A motor drive stands on a pivoting steel plate, and a coil spring pushes that plate so that its pinion stays in a rack. This part stands on the plate and takes the spring's push. Heights are from the plate's top face: the spring, 20 mm in outside diameter, and the M10 bolt inside it share an axis 12 mm up, parallel to the plate. The bolt runs on past this part to a fixed anchor, so it must pass freely while the plate swings by up to 1.5 degrees. The spring pushes with 326 N as set and up to 370 N when the pinion is forced out. Three per machine, 150 a year.

What the spring needs is a flat face square to its axis, with a free hole for the bolt. A short piece of S235 flat bar, welded upright on the plate, gives both; it is sawn to length and drilled.

The face is 30 mm wide and 26 mm high. With the axis 12 mm up, it backs the whole 20 mm spring and leaves 4 mm above it. Below the spring only 2 mm is left over the plate, and a weld bead there would hold the spring off the face. The lug is therefore welded with 3 mm fillets along its back and both ends, and with none on the spring's side. The 12.5 mm hole gives the M10 bolt 1.25 mm all round. A tilt of 1.5 degrees across the 10 mm thickness uses about 0.3 mm, so the rest is there for weld errors.

At the foot, 370 N x 12 mm = 4.4 N m acts on a section modulus of 500 mm³: 9 MPa. The 10 mm thickness therefore keeps the face stiff and square with plenty in hand. The two end welds alone, 10 mm long with a 2.1 mm throat, have a section modulus of 70 mm³ and would carry the same moment at 63 MPa.

The model, in CadQuery:

```python
"""Spring lug."""

import cadquery as cq

SWING_T = 8
SPRING_Z = 20
SPRING_LUG_T = 10
SPRING_LUG_HOLE = 12.5

result = (
    cq.Workplane("XY")
    .box(30, SPRING_LUG_T, SPRING_Z - SWING_T + 14, centered=(True, True, False))
    .cut(
        cq.Workplane("XZ")
        .center(0, SPRING_Z - SWING_T)
        .circle(SPRING_LUG_HOLE / 2)
        .extrude(SPRING_LUG_T, both=True)
    )
)
```
